- One sliding plate lets a lever close either of two supplies, never both.
- Datum: shaft axis, x right, y up. All but the gear mesh repeats turned half round.
- Selector: nine teeth of a 15-tooth gear, module 2, 25°, meshing below the axis; tip radius 17, hub 19.3 across. It turns ±90° under up to 20 N m; the plate then stops on the hub.
- Rocker: spindle (49, −5), 6 mm pin on radius 10, at 15° when open. Leftward travel turns it 50° anticlockwise; a spring throws it on to 90°. The return draws it back. Rightward travel holds it still.
- Guide pin: 6 mm, at (38, −2.4).
- Plunger: 12 mm head at (39, −16.7), pushing left with 62 to 113 N.
- Pillars: 6.4 mm, at (80, 18.5) and (102, 18.5).
- Room: 215 × 46 × 5.4.
- 10,000 a year.

Both rockers hang on one rigid plate, so closing one side locks the other by shape alone. It is blanked from 5 mm steel, then case hardened because hard pins rub in it. The teeth are broached, as their 1.2 mm tips are too thin to pierce.

- A straight slot, 6.3 wide, holds the open rocker's pin and runs on the guide pin.
- The slot ends in a pocket. Its closing face leans 60° from upright, then 20°, because the pin first rises and then moves sideways. The pocket's width lets the pin run ahead.
- An upright face opposite draws the pin back.
- A face leaning 10° stops on the hub, while the plate's ends stay about 0.3 clear of the housing.
- 20 N m at a radius of 15 gives 1,333 N. All of it at one tooth's tip makes 1,333 × 4.5/24 = 250 MPa at the root, which this steel carries.
- Cut-away corners clear plungers and pillars.

The model, in CadQuery:

```python
"""Rack slider."""

from math import cos, pi, radians, sin, tan
import cadquery as cq

WALL = 2.5
GEARBOX_L = 223
GEARBOX_H = 51
STOP_WALL, INSIDE = 4, GEARBOX_H / 2 - WALL
HUB_D = 19.3
PIN = 6
ROCKER_X = 49
ROCKER_Y = -5
SWING = 90
DRIVE_R = 10
DRIVE_ANGLE = 15
THROW, LEANS, LEAN_KNEE = 50, (60, 20), 4.5  # the rack turns the rocker so far, 9 degrees past dead centre, by a face of two slopes
MODULE, TEETH, PRESSURE, BACKLASH = 2, 15, radians(25), 0.1
PITCH_R = MODULE * TEETH / 2
TRAVEL = PITCH_R * pi / 2
SLIDER_T = 5
STOP_LEAN, END_GAP = 10, 0.4  # a leaning face of the rack stops on the selector's hub; its ends stay clear of the coupling cover
PLUNGER_X = 39
PLUNGER_Y = -16.7
PLUNGER_HEAD = 3


def spoke(r, angle):
    return cq.Vector(r * cos(radians(angle)), r * sin(radians(angle)))


CENTRING_SPRING = 1.5, 12, 20, 94, GEARBOX_L / 2 - STOP_WALL - 0.1 - PLUNGER_X - PLUNGER_HEAD


def both(x, y):
    """A place on the right side, and the same on the left."""
    return [(x, y), (-x, -y)]


def outline(corners):
    """A polygon from (x, y, corner radius)."""
    points, ends = [cq.Vector(x, y) for x, y, _ in corners], []
    for k, (point, (*_, r)) in enumerate(zip(points, corners)):
        into, out = (point - points[k - 1]).normalized(), (points[(k + 1) % len(points)] - point).normalized()
        back = r * tan(into.getAngle(out) / 2)
        ends.append((point - into * back, point + out * back))
    wire = cq.Workplane("XY").moveTo(ends[-1][1].x, ends[-1][1].y)
    for start, end in ends:
        wire = wire.lineTo(start.x, start.y).tangentArcPoint((end.x, end.y), relative=False)
    return wire.close()


def symmetric(half):
    return half + [(-x, y, r) for x, y, r in reversed(half) if x]


SPINDLES = both(ROCKER_X, ROCKER_Y)


def slider_track():
    """A straight slot locks the drive pin open. The slanted face charges the snap spring to close; the upright one opens.

    A welded contact holds the pin against the upright face with the lever still nearer to 1 or 2 than to 0.
    """
    off, over, on = [cq.Vector(*SPINDLES[0]) + spoke(DRIVE_R, DRIVE_ANGLE + a) for a in (0, THROW, SWING)]
    r, bend = PIN / 2 + 0.15, ROCKER_Y + LEAN_KNEE
    low, lock, high = off.y - r, off.y + r, ROCKER_Y + DRIVE_R + r
    slant = lambda point, y, lean: cq.Vector(point.x + (y - point.y) * tan(radians(lean)), y)
    knee = slant(over + cq.Vector(TRAVEL, 0) + spoke(PIN / 2, -LEANS[1]), bend, LEANS[1])
    closing = [(p.x, p.y, PIN / 2) for p in (slant(knee, low, LEANS[0]), knee, slant(knee, high, LEANS[1]))]
    opening = [(on.x + TRAVEL - PIN / 2, y, 2) for y in (high, lock)]
    mouth = TRAVEL + HUB_D / 2 + 0.3
    hub = cq.Vector(TRAVEL, 0) + spoke(HUB_D / 2 + 0.05, STOP_LEAN)
    stop = [(slant(hub, y, -STOP_LEAN).x, y, corner) for y, corner in ((lock, 0.5), (8, 2))]
    return [(mouth, -8, 2), (mouth, low, 0.5), *closing, *opening, *stop]


teeth = True

end, wide, arm = GEARBOX_L / 2 - STOP_WALL - END_GAP - TRAVEL, INSIDE - 0.4, PLUNGER_Y + CENTRING_SPRING[1] / 2 + 0.2
half_gap = lambda rise: pi * MODULE / 4 + BACKLASH / 2 + rise * tan(PRESSURE)
rack = [(k * pi * MODULE + side * half_gap(rise), rise - PITCH_R, 0.4) for k in range(-4, 5)
        for side, rise in ((-1, MODULE), (-1, -1.25 * MODULE), (1, -1.25 * MODULE), (1, MODULE))]
turned_round = lambda corners: [(-x, -y, r) for x, y, r in corners]
track, shoulder = slider_track(), PLUNGER_X - 0.1

side = [(shoulder, -wide, 1), (shoulder, arm, 0.5), (end, arm, 2), (end, 14, 2), (ROCKER_X + 6, 14, 2), (ROCKER_X, wide, 2)]
window = (rack if teeth else [rack[0], rack[-1]]) + track + symmetric([(TRAVEL + 5, PITCH_R + 1.25 * MODULE, 2)]) + turned_round(track)
slider = (
    outline(side + turned_round(side))
    .extrude(SLIDER_T)
    .cut(outline(window).extrude(SLIDER_T))
)

result = slider
```
